One of the rods that keep a robot's wrist level needs its lower end designed. The rod is a steel tube, 40 x 4, that starts 400 from the lower pin's axis, on the line between the rod's pins.

Origin: that pin's axis, with x along the rod. The pin is 35 and carries two ball bearings 6207 (72 x 17), whose outer faces lie 40 apart. A round reducer housing, 284 across, stands in the same plane. Its centre is always 210 from the pin. As the arm leans fully forward, it comes to x 184, y 102, so the straight way to the tube is blocked.

The rod pushes and pulls with up to 13 kN, reversing on every trip. We make 100 robots a year with one of these each.

In the forward position the housing reaches 40 mm past the rod's line, so this end has to go round it. Its inner edge is an arc of 149 about the housing's centre there, 7 clear of the 142 radius.

The neck is 47 deep and 40 thick, and lies 70 off the line of force. At 13 kN, bending gives 62 MPa and tension 7. That is modest for S235, and S235 welds readily to the tube.

The piece is flame-cut from 40 mm plate and milled. The eye has a radius of 46, which leaves 10 mm round the bearings and passes the housing with 22 to spare. Each bearing sits in a 17 deep seat from its own face, against a 6 mm web with a 64 bore. The seats are 0.04 under size for a press fit, and they are bored after welding so that heat doesn't spoil them. The far end is 48 x 40, so the whole end of the tube lands on it for the weld.

The part in FreeCAD (millimetres):

```python
"""Rod hook."""

import math
import FreeCAD as App
import Part
from FreeCAD import Vector

LEAD = 1  # lead-in chamfer of the bearing seats
RING_PRESS = 0.04  # off the seat of a bearing's outer ring, P7


def polar(r, angle, about=(0, 0)):
    return Vector(about[0] + r * math.cos(math.radians(angle)), about[1] + r * math.sin(math.radians(angle)), 0)


LINK_BEARING = 72
LINK_W = 17
LINK_SHOULDER = 64
LINK_SEAT = LINK_BEARING - RING_PRESS
ROD_EYE_W = 40
ROD_EYE_R = 46
ROD_HOOK_L = 400
ROD_HOOK = [(0, 0, ROD_EYE_R), (184, 102, 196), (372, -64, -40), (ROD_HOOK_L - 2, -22, 2), (ROD_HOOK_L - 2, 22, 2), (322, 9, 15), (184, 102, -149)]


def seat(d, face, floor, lead=LEAD):
    """A bore from a face to a floor, with its lead-in."""
    way = math.copysign(lead, floor - face)
    inward = Vector(0, 0, way)
    cone = Part.makeCone(d / 2 + 2 * lead, d / 2, 2 * lead, Vector(0, 0, face - way), inward)
    bore = Part.makeCylinder(d / 2, abs(floor - face) - lead, Vector(0, 0, face + way), inward)
    return cone.fuse(bore)


def belt(circles):
    """The face whose edge runs anticlockwise round circles (x, y, radius); a negative radius makes a hollow."""
    runs = []
    for (x0, y0, r0), (x1, y1, r1) in zip(circles, circles[1:] + circles[:1]):
        out = math.degrees(math.atan2(y1 - y0, x1 - x0) - math.acos((r0 - r1) / math.hypot(x1 - x0, y1 - y0)))
        runs.append((polar(r0, out, (x0, y0)), polar(r1, out, (x1, y1)), out))
    edges = []
    for (x, y, r), (_, start, before), (end, following, after) in zip(circles, runs[-1:] + runs, runs):
        turn = (after - before) % 360 if r > 0 else -((before - after) % 360)
        edges += [
            Part.Arc(start, polar(r, before + turn / 2, (x, y)), end).toShape(),
            Part.LineSegment(end, following).toShape(),
        ]
    return Part.Face(Part.Wire(edges))


end = belt(ROD_HOOK).extrude(Vector(0, 0, ROD_EYE_W))
end = end.cut(Part.makeCylinder(LINK_SHOULDER / 2, ROD_EYE_W))
end = end.cut(seat(LINK_SEAT, 0, LINK_W))
end = end.cut(seat(LINK_SEAT, ROD_EYE_W, ROD_EYE_W - LINK_W))

result = end.removeSplitter()
Part.show(result)
```
